When a console drawer reaches full stroke, this part must drop by itself and lock it there until a finger releases it. One sits on each side of the drawer.

Measured from its pivot axis, which moves with the drawer:

- pivot: a rivet shoulder 4 mm in diameter, with 2.2 mm of length free for the part;
- fixed slide member: top face 5.5 mm below the axis, running under the part through the whole stroke. At full stroke its front end is 43 mm behind the axis;
- moving slide member: top face 7.5 mm below the axis;
- a rail flange 16.4 mm above the axis when the drawer is shut;
- release: a fingertip from above, in front of the pivot;
- load: 100 N pushing the drawer shut, possibly all on one side;
- 490 mm of sliding at each opening and closing, indoors, no upkeep.

Yearly need: 6,000.

Gravity is the simplest drive here, so the part is a lever with a long, heavy nose behind the pivot and a short horn in front. The nose ends 41.5 mm behind the axis, which leaves 1.5 mm of play for it to fall past the fixed member's end. It drops about 2 mm, onto the moving member.

The contact lies below the pivot, so a push on the drawer pulls the nose down instead of lifting it. On a face about 2 x 2 mm, 100 N gives 25 N/mm².

Only an 8 mm toe touches the slide; the belly between toe and pivot is 1 mm higher. Pressing the horn, which rises 11 mm above the axis, lifts the nose.

It is flat 2 mm C45, laser cut, hardened against the rubbing, tumbled and zinc plated. The 4.2 mm hole turns freely on the shoulder.

The part in FreeCAD (millimetres):

```python
"""Lock pawl. Its heavy nose rides on top of the slide and drops in front of the outer member's end at full stroke; a finger on its horn lifts it"""

import FreeCAD as App
import Part
from FreeCAD import Vector

STROKE = 490
SLIDE_X = (5, 682)
SLIDE_Z = 11
SLIDE_H = 18
PAWL_X = 235
PAWL_Z = 25.5
PAWL_T = 2
PAWL_PLAY = 1.5
PAWL_ARM = PAWL_X + STROKE - SLIDE_X[1] - PAWL_PLAY
SHOULDER_D = 4

nose, toe, belly = -PAWL_ARM, SLIDE_Z + SLIDE_H / 2 - PAWL_Z, -4.5
outline = [(nose, toe), (nose + 8, toe), (nose + 12, belly), (10, belly), (21, 6), (21, 11), (12, 11), (5, 5), (nose, 9)]
points = [Vector(x, -PAWL_T / 2, z) for x, z in outline]
pawl = Part.Face(Part.makePolygon(points + points[:1])).extrude(Vector(0, PAWL_T, 0))
corners = [
    e for e in pawl.Edges
    if abs(e.tangentAt(e.FirstParameter).y) > 0.99 and e.CenterOfMass.z > 0
]
pawl = pawl.makeFillet(2, corners)
pivot = Part.makeCylinder(SHOULDER_D / 2 + 0.1, 2 * PAWL_T, Vector(0, -PAWL_T, 0), Vector(0, 1, 0))

result = pawl.cut(pivot)
Part.show(result)
```
